The lower half of a substation's outer door needs a panel that lets air in. It closes an opening 650 wide and 930 high, with corners of radius 70, in the door's 2 mm skin, and lies against the skin's back. Take the opening's centre as datum.

Upright tubes stand behind the skin with 676 between them, and a cross tube's underside is 480 above centre. The panel has to fit between these.

At least 0.02 m² must stay open to the air. No finger of 12.5 mm may enter, and rain must be turned away. People brush against the outside, so no sharp edges. The panel is joined to the skin for good and painted with it. We need 120 a year.

Pressed louvres give air and a rain hood from the same sheet, with nothing added. The panel is steel DC01, 1.5 thick, because this soft grade can be formed without tearing. A turret press makes each louvre by a row of strokes, so 120 a year need no large die.

The blank is 674 x 954: it laps the opening by 12 all round and leaves 1 mm to each upright tube.

Eight louvres, 460 long at a pitch of 45, open downward. Each mouth is 7.5 high, too low for a finger. Together they give about 8 x 450 x 7.5 = 27 000 mm², or 0.027 m². Their sloping hoods stand 9 proud of the sheet and shed water.

The lips and the rim are broken by 0.25 before painting.

The part in CadQuery (millimetres):

```python
"""Louvred door panel."""

import cadquery as cq


def row(count, pitch, middle=0):
    return [middle + (k - (count - 1) / 2) * pitch for k in range(count)]


EDGE_BREAK = 0.25  # on the cut edges that a hand meets
FIELD_W = 650
FIELD_H = 930
FIELD_Z = (620, 1645)
FIELD_LAP = 12
FIELD_T = 1.5
LOUVRE_L, LOUVRE_W, LOUVRE_H, LOUVRE_PITCH, LOUVRES, LOUVRE_Z = 460, 22, 9, 45, 8, 515

louvre_ys = row(LOUVRES, LOUVRE_PITCH, LOUVRE_Z - FIELD_Z[0])
mouth_ys = [y - LOUVRE_W / 2 for y in louvre_ys]


def on_mouth(edge):
    # the long edges and the sloping outer ends of the hood, not the short inner ones
    y = edge.Center().y
    return edge.Length() > 1.3 * LOUVRE_H and any(abs(y - mouth) < 0.01 for mouth in mouth_ys)


piece = (
    cq.Workplane("XY")
    .box(FIELD_W + 2 * FIELD_LAP, FIELD_H + 2 * FIELD_LAP, FIELD_T, centered=(True, True, False))
    .edges("#Z")
    .chamfer(EDGE_BREAK)
)

louvre = (
    cq.Workplane("XY")
    .wedge(
        LOUVRE_L, LOUVRE_H, LOUVRE_W,
        LOUVRE_H, LOUVRE_W, LOUVRE_L - LOUVRE_H, LOUVRE_W,
        centered=(True, False, True),
    )
    .rotate((0, 0, 0), (1, 0, 0), 90)
)

for y in louvre_ys:
    piece = piece.union(louvre.translate((0, y, FIELD_T)))
for y in louvre_ys:
    piece = piece.cut(louvre.translate((0, y, 0)))

result = piece.edges().filter(on_mouth).chamfer(EDGE_BREAK)
```
